- Left wall of a dust hood over motors. It also lets the cooling air out.
- Datum: the hood's lower front corner; sizes run back and up.
- The hood's folded roof ends on this wall. Its outer face runs up from (688, 0) to (688, 220), slopes to (568, 390) and runs forward to (0, 390).
- The wall is held to the edge of a 20 mm deck, whose underside is at height 0. M6 threads lie 78, 378 and 498 back, 10 up. The deck ends 538 back; behind it the hood, 746 wide inside, is open below.
- A motor 130 mm square stands inside, centred 394 back, from 170 to 370 up.
- A 180 mm fan on the opposite wall blows air in, 245 up.
- Dust falls from above.
- 40 a year.

The outline follows the roof, so that the roof's edge can be welded to it all along. What is left to choose is the air's way out.

I put the outlet beside the motor, centred 394 mm back and 245 up, level with the fan. Air that leaves here has crossed the hood and passed the motor. Seven slots of 160 x 8 mm at 20 mm pitch leave 12 mm bars between them, and are narrow enough to keep fingers out. Together they open about 89 cm². That is less than the fan's own area, but doesn't throttle it, as the hood is also open below behind the deck, over 148 x 746 mm or about 1100 cm². Much of the air can leave there without passing the motor, so the motor's temperature has to be tested.

The wall is flat 2 mm DC01, laser-cut with slots and holes in one go. Three 6.6 mm holes along the lower edge take the M6 screws.

CAD program (build123d, mm):

```python
"""Hood left. x runs back and y up; the hood's lower front corner lies at x = 222, y = 2855, and z = 0 is the outer face."""

from types import SimpleNamespace
from build123d import *

CLEAR = {4: 4.5, 5: 5.5, 6: 6.6, 8: 9, 10: 11, 12: 13.5, 16: 17.5, 20: 22}
SEAT_DEEP = 2
SKIN = 2
BEAM_FRONT = 281
X_PAD = (50, 17)
X_RACK_BACK = 552
RAIL_35 = SimpleNamespace(w=34, h=29, waist=25, pitch=80, screw=8, bore=14, sink=12, top=48, gap=7.5, wide=100, body=68,
                          flange=18, long=112, steel=80, along=62, across=82, thread=10, deep=18)
X_RACK = SimpleNamespace(module=3, teeth=440, size=29, hole_y=9, hole_pitch=120, holes=35, sink=9)
X_PINION = SimpleNamespace(module=3, teeth=25, face=30, hub=56, long=70, bore=32, sink=8, bolt=12)
CARRIAGE_Z = (2360, 3245)
CARRIAGE_BACK = BEAM_FRONT - X_PAD[1] - RAIL_35.top + SEAT_DEEP
DECK_Z = 2855
DECK_T = 20
X_DRIVE_Y = X_RACK_BACK + X_RACK.size - X_RACK.module + X_PINION.module * X_PINION.teeth / 2
HOUSING_SEAM = CARRIAGE_BACK + 2
HOOD_SCREW_Y = (300, 600, 720)
HOOD_BACK, HOOD_SLOPE_Y, HOOD_SLOPE_Z = 910, 790, 3075
FAN_AT = (477, 3100)
CUT = Mode.SUBTRACT


def grid(xs, ys):
    return [(x, y) for x in xs for y in ys]


def row(pitch, count, middle=0):
    return [middle + pitch * (k - (count - 1) / 2) for k in range(count)]


def prism(points, bottom, top, mode=Mode.ADD, plane=Plane.XY):
    with BuildSketch(plane.offset(bottom)) as outline:
        Polygon(*points, align=None)
    extrude(outline.sketch, top - bottom, dir=plane.z_dir, mode=mode)


def holes(d, points, z=0, depth=None):
    """Holes along z."""
    with Locations(*[(x, y, z) for x, y in points]):
        Hole(d / 2, depth)


HOOD = ((HOOD_BACK, DECK_Z), (HOOD_BACK, HOOD_SLOPE_Z), (HOOD_SLOPE_Y, CARRIAGE_Z[1]), (HOUSING_SEAM + 2, CARRIAGE_Z[1]))


def hood_side():
    prism([*HOOD, (HOOD[-1][0], DECK_Z)], 0, SKIN)
    holes(CLEAR[6], grid(HOOD_SCREW_Y, [DECK_Z + DECK_T / 2]))


with BuildPart() as side:
    hood_side()
    with BuildSketch():
        with Locations(*grid([X_DRIVE_Y], row(20, 7, FAN_AT[1]))):
            SlotOverall(160, 8)  # air outlet
    extrude(amount=SKIN, mode=CUT)

result = side.part
```
